Two valves in the body of a hydraulic hand tool each need a stop that backs up their spring and lets oil through. One design should serve both places. Depths are from the mouth of each hole.

- Both holes are tapped M8 x 1, 10.5 mm deep.
- Outlet valve: spring 5 mm outside, 4.2 mm inside, seated at 8.5 mm. The mouth is in the cylinder's floor, and nothing may stand above it, because the piston comes down there.
- Overload valve: spring 6.5 mm outside, 3.9 mm inside, seated at about 9.4 mm. It presses with 101 N at a rate of 23 N/mm. The part sets this force on a test rig, from the mouth, and must then keep its setting.
- Flow: 0.33 ml of mineral oil per pump stroke, about 0.6 s.
- Oil at -10 to +50 °C.
- 10,000 a year, two in each tool.

Both places have the same thread, so a hollow M8 x 1 screw 8 mm long fits either. In the cylinder's floor it ends 0.5 mm below the surface. Under the overload spring it can still go in about 1.1 mm, which is the room for setting. One turn moves it 1 mm and changes the force by 23 N, so the final setting takes small fractions of a turn. Thread lock then holds it.

The Ø3 hole passes the oil at about 0.08 m/s (0.33 ml / 0.6 s / 7.1 mm²). It is smaller than the inside of either spring, so both sit on solid metal. The 0.75 mm end chamfers leave a flat of Ø6.5, just enough for the larger spring.

A slot 1.5 mm wide and 1.5 mm deep crosses the outer end for a screwdriver. The load is only 101 N, so free-cutting steel turned from bar is strong enough.

The part in FreeCAD (millimetres):

```python
"""Valve screw. z = 0 is the end that the spring sits on; the slotted end, toward the mouth of the hole, is at z = 8."""

import FreeCAD as App
import Part
from FreeCAD import Vector

NECK_DEEP = 0.75
SCREW_D = 8
SCREW_L = 8
SCREW_HOLE = 3
SCREW_SLOT = 1.5

screw = Part.makeCylinder(SCREW_D / 2, SCREW_L)
rims = [e for e in screw.Edges if isinstance(e.Curve, Part.Circle)]
screw = screw.makeChamfer(NECK_DEEP, rims)

hole = Part.makeCylinder(SCREW_HOLE / 2, SCREW_L + 2, Vector(0, 0, -1))
slot = Part.makeBox(
    SCREW_D + 1,
    SCREW_SLOT,
    SCREW_SLOT + 1,
    Vector(-(SCREW_D + 1) / 2, -SCREW_SLOT / 2, SCREW_L - SCREW_SLOT),
)
screw = screw.cut(hole).cut(slot)

result = screw
Part.show(result)
```
